This member closes the free end of a motion simulator's overhead gantry and carries two crank drives. Take as datum its own axis, where it crosses the gantry's middle plane.

- Two side beams, 100 × 100 × 5 tube, butt against its rear face, centred 365 mm each side and level with it.
- Two drive plates, 210 mm across by 130 mm deep, are welded on top. Their centres lie 510 mm out and 15 mm ahead of the axis.
- Two stop blocks, 40 × 50 mm, are welded to the front face about 495 mm out.
- The cranks turn in a plane whose rear side is 85 mm ahead of the axis.

Each drive's rod pulls up to 3.5 kN, down and inward, 178 mm ahead of the axis and 700 mm out. The vertical part is 2.3 kN. Both ends will be closed by welded caps. Dry indoor use; six a year.

The drives sit outboard of the side beams, so each end is a short cantilever that also twists. A closed square tube suits both. I take the side beams' own section, 100 × 100 × 5 in S235, so all faces come flush for welding.

Bending at a side beam's outer face is 2.3 kN × 285 mm = 656 N m. On a section modulus of 54 cm³ that is 12 MPa, so stiffness and seating area decide the size. The front face stays 35 mm behind the cranks.

The tube is sawn 1156 mm long on its axis, with both ends cut at 30°. The top reaches 607 mm out, almost to the drive plates' outer edges at 615, while the underside stops at 549. A 6.5 mm hole in the middle of the rear face vents the tube while the caps are welded on.

The model, in FreeCAD:

```python
"""Head beam. It lies along x, with the origin on its axis at the left end: the gantry's middle plane is at x = 578, y points up and z to the rear."""

from math import radians, tan

import FreeCAD as App
import Part
from FreeCAD import Vector

T100 = (100, 100, 5, 10)  # w, h, wall, r: w lies in the plane of the mitres
HEAD_HALF, HEAD_MITRE = 578, 30


def rounded_bar(x, length, w, h, r):
    """A solid bar along x from the given x, with its long edges rounded."""
    bar = Part.makeBox(length, w, h, Vector(x, -w / 2, -h / 2))
    return bar.makeFillet(r, [e for e in bar.Edges if e.BoundBox.XLength > length / 2])


def sawn(section, length, start, end):
    """A length of square or rectangular tube along x, with its mitres."""
    (w, h, wall, r), spare = section, 2 * section[0]
    stock = length + 2 * spare
    tube = rounded_bar(-spare, stock, w, h, r).cut(
        rounded_bar(-spare, stock, w - 2 * wall, h - 2 * wall, r - wall)
    )

    # The mitred outline, wider and higher than the tube
    a, b = w * tan(radians(start)), w * tan(radians(end))
    outline = Part.makePolygon([
        Vector(-a, -w, -h),
        Vector(length - b, -w, -h),
        Vector(length + b, w, -h),
        Vector(a, w, -h),
        Vector(-a, -w, -h),
    ])
    return tube.common(Part.Face(outline).extrude(Vector(0, 0, 2 * h)))


holes = [(HEAD_HALF, 0, 6.5)]

part = sawn(T100, 2 * HEAD_HALF, -HEAD_MITRE, HEAD_MITRE)
w, h, wall, r = T100
for x, y, d in holes:
    part = part.cut(Part.makeCylinder(d / 2, 2 * wall + 4, Vector(x, y, h / 2 - wall - 2)))

result = part
Part.show(result)
```
